A plastic cap closes the Ø88 mm barrel of a robot joint, and this part keeps dust and splashes out between them. The barrel is cut off at 20° to square and offers a flat land from radius 42.65 to 44 mm, measured from the barrel's axis; the cap's lip, 42.5 mm in radius about the same axis, passes down through the joint. Posts stop the cap with 1.4 mm between the two faces, and its three screws are tightened only lightly. The seal may stand up to 1.5 mm past the barrel, and must survive the cap being taken off for service. We need 6,000 a year.

The gap is fixed at 1.4 mm and the cap is plastic, so the seal must be soft. I take 2 mm sheet of closed-cell EPDM foam, which the cap squeezes by 30%, and die cut it. Open-cell foam would soak up the splashes and let them through.

A round barrel cut at 20° has an elliptical rim, longer by 1/cos 20° = 1.064. The inside is therefore an ellipse of 85 by 90.5 mm, which fits the cap's lip and is centred by it without glue. The outside is 89.4 by 95.1 mm.

That makes the band 2.2 mm wide on the short axis, where it covers the whole land and stands 0.7 mm past the barrel. On the long axis the lip passes through it at a slant and shifts its lower face by about 0.2 mm, so it stands about 1 mm past, inside the 1.5 mm allowed. The section is plain and flat, so either face can go up.

The model, in CadQuery:

```python
"""Large gasket, drawn flat as it is cut: z = 0 is its lower face, x runs along the long axis, and z square to the sheet, so at 20° to the barrel's axis."""

import math
import cadquery as cq

GASKET_T = 2
GASKET_W = 2.2
CAP_LIP_IN = 1.5

radius = 44  # barrel
slant = 20

stretch, r = 1 / math.cos(math.radians(slant)), radius - CAP_LIP_IN + GASKET_W

result = (
    cq.Workplane("XY")
    .ellipse(r * stretch, r)
    .ellipse((r - GASKET_W) * stretch, r - GASKET_W)
    .extrude(GASKET_T)
)
```
